- Drives one flat belt at the end of a cassette lane.
- Datum: the end face of a plastic roller tube on the same shaft, 40 mm outside and 34 inside. This part must centre that tube.
- Shaft: 12 mm, ground, plain.
- Belt: 20 mm wide and 2 thick, running next to the tube's end. It must stay in line by itself.
- A sliding bed lies 18.8 mm above the shaft's axis; the belt should leave just above it.
- A bearing's flange stands 36 mm from the datum.
- Load: 60 N in each strand of the belt, and 0.6 N m of torque.
- It must come off the shaft for a belt change.
- Each rack has 16, so 4,800 a year.

Everything here is round and shares one axis, and 4,800 a year keeps a bar lathe busy. The pulley is turned from aluminium with spigot, rim and bore in one chucking, so that they run true, and then anodised.

A spigot 33.7 mm across and 8 long enters the roller tube and centres it. The tube's end then serves as one flange of the belt track, and a 40 mm collar as the other.

The track is 20.5 mm wide and 38 across, so the belt leaves 19 mm above the axis, 0.2 over the bed. It falls by 0.3 mm in radius over the outer 7 mm at each side. This crown draws the belt back to the middle, and the flanges are only a safeguard.

The bore is 12.03 mm, which slides on the ground shaft. One M5 set screw in the collar takes the 0.6 N m and lets the pulley off again. The body ends at 35.5 mm, clear of the bearing.

The model, in CadQuery:

```python
"""Lane pulley."""

import cadquery as cq

SHAFT_D = 12
ROLLER_D = 40
ROLLER_WALL = 3
PULLEY_L = 35.5
PULLEY_SPIGOT = 8
PULLEY_SCREW = 28
TRACK_D = 38
TRACK_W = 20.5
TRACK_CROWN = 0.3
CROWN_RUN = 7

PULLEY_BORE, PULLEY_SPIGOT_D = SHAFT_D + 0.03, ROLLER_D - 2 * ROLLER_WALL - 0.3
TRACK = [(TRACK_D / 2 - TRACK_CROWN, 0), (TRACK_D / 2, CROWN_RUN), (TRACK_D / 2, TRACK_W - CROWN_RUN), (TRACK_D / 2 - TRACK_CROWN, TRACK_W)]  # the crown centres the belt

a, b, c = PULLEY_BORE / 2, PULLEY_SPIGOT_D / 2, ROLLER_D / 2
pulley = (
    cq.Workplane("XZ")
    .polyline([(a, 0.5 - PULLEY_SPIGOT), (a + 0.5, -PULLEY_SPIGOT), (b - 1, -PULLEY_SPIGOT), (b, 1 - PULLEY_SPIGOT), (b, 0), *TRACK,
               (c, TRACK_W), (c, PULLEY_L - 0.5), (c - 0.5, PULLEY_L), (a + 0.5, PULLEY_L), (a, PULLEY_L - 0.5)])
    .close()
    .revolve(360, (0, 0, 0), (0, 1, 0))
)
screw_hole = cq.Workplane("YZ", origin=(0, 0, PULLEY_SCREW)).circle(5 / 2).extrude(ROLLER_D)

result = pulley.cut(screw_hole)
```
